- Grab handle on the flat, upright nose of a 123 kg robot, for lifting its front end and pulling it about by hand.
- Datum: the handle's centre on the nose. Two 9 mm holes lie 97 mm either side, on a level line; nuts can be reached inside.
- Neighbours: latches begin 112 mm either side. A camera's rim comes to 19 mm above the line, and the rings of two eye bolts, 78 mm either side, to 18.5 mm. Two of the camera's screw heads, 26 mm either side, come to 14 mm above the line and stand 3 mm off the nose. The nose bends away from 29 mm below the line.
- Room for a gloved hand, 100 mm wide and 28 mm thick.
- Loads: 600 N upward, or 300 N straight out.
- Mud, rain and knocks against kerbs.
- 40 a year.

A folded strip suits a sheet-metal shop and needs no welding. It is S355, 4 mm thick and 30 mm wide, laser-cut, bent four times with a 5 mm inside radius, and powder-coated.

The straight pull decides the material. Treated as a beam on its two bolts, 300 N × 194 mm / 4 gives 14.6 N m on a section of 30 × 4² / 6 = 80 mm³, less 1.4 mm³ for the rounded edges, which is 185 MPa. That is just over half the yield of S355, but more than that of soft sheet aluminium: even 5052-H32 is guaranteed only about 160 MPa. Lifting bends the strip across its 30 mm width, where it is far stiffer.

The grip stands 32 mm off the nose and is straight for 107 mm, so the glove fits. The sloping legs end in flat feet with 9 mm holes. Overall the handle is 220 mm long, 2 mm short of the latch at each end, and it passes 4 mm under the camera's rim, 3.5 mm under the eye bolts' rings and 29 mm in front of the screw heads.

A bare, square-cut grip would hurt the hand that lifts by it: 600 N on an edge 4 mm wide is 1.5 MPa over a 100 mm glove. So all long edges are rounded by 1 mm, ahead of coating, and the grip's lower edge then gets 100 mm of push-on rubber edge trim, 10 mm wide. That brings the pressure down to 0.6 MPa and leaves 29 mm behind the trim for the glove.

CAD program (OpenSCAD, mm):

```openscad
// Nose handle. The origin is its centre on the nose; y points up, and z out from the nose.

$fn = 96;

CLEAR_M8 = 9;  // ISO 273 medium
HANDLE_W = 30;
HANDLE_T = 4;
HANDLE_R = 5;
HANDLE_EDGE = 1;  // rounds the long edges for the hand; the rubber trim on the grip's lower edge is not drawn
HANDLE_BOLT_X = 97;
HANDLE_PATH = [[-110, 0], [-82, 0], [-56, 32], [56, 32], [82, 0], [110, 0]];
EDGE_STEPS = 8;  // facets in each rounded edge
eps = 0.01;

function heading(a, b) = atan2(b[1] - a[1], b[0] - a[0]);
function normal(angle) = [-sin(angle), cos(angle)];

// The strip's section as [across, up from the lower face], with rounded corners.
function section(width, thick, edge) = [
    for (q = [0:3], s = [0:EDGE_STEPS])
        let (
            angle = 90 * (q + s / EDGE_STEPS),
            x = (q == 0 || q == 3 ? 1 : -1) * (width / 2 - edge),
            y = q < 2 ? thick - edge : edge
        )
        [x + edge * cos(angle), y + edge * sin(angle)]
];

// Stations [point, heading] around the bend at b; radius is that of the bend's inside.
function bend(a, b, c, thick, radius) =
    let (
        from = heading(a, b),
        turn = heading(b, c) - from,
        way = sign(turn),
        r = turn > 0 ? radius + thick : radius,
        start = b - r * tan(abs(turn) / 2) * [cos(from), sin(from)],
        steps = ceil($fn * abs(turn) / 360)
    )
    [
        for (s = [0:steps])
            let (angle = from + turn * s / steps)
            [start + way * r * (normal(from) - normal(angle)), angle]
    ];

// A bent strip whose lower face follows path, in x and z.
module folded(path, width, thick, radius, edge) {
    last = len(path) - 1;
    profile = section(width, thick, edge);
    stations = [
        [path[0], heading(path[0], path[1])],
        for (i = [1:last - 1])
            each bend(path[i - 1], path[i], path[i + 1], thick, radius),
        [path[last], heading(path[last - 1], path[last])]
    ];
    n = len(profile);
    m = len(stations);

    polyhedron(
        points = [
            for (s = stations, p = profile)
                let (q = s[0] + p[1] * normal(s[1]))
                [q[0], p[0], q[1]]
        ],
        faces = [
            [for (j = [0:n - 1]) j],
            [for (j = [0:n - 1]) m * n - 1 - j],
            for (i = [0:m - 2], j = [0:n - 1])
                let (a = i * n + j, b = i * n + (j + 1) % n)
                each [[b, a, a + n], [b, a + n, b + n]]
        ],
        convexity = 4
    );
}

difference() {
    folded(HANDLE_PATH, HANDLE_W, HANDLE_T, HANDLE_R, HANDLE_EDGE);
    for (x = [-HANDLE_BOLT_X, HANDLE_BOLT_X])
        translate([x, 0, -eps])
            cylinder(d = CLEAR_M8, h = HANDLE_T + 2 * eps);
}
```
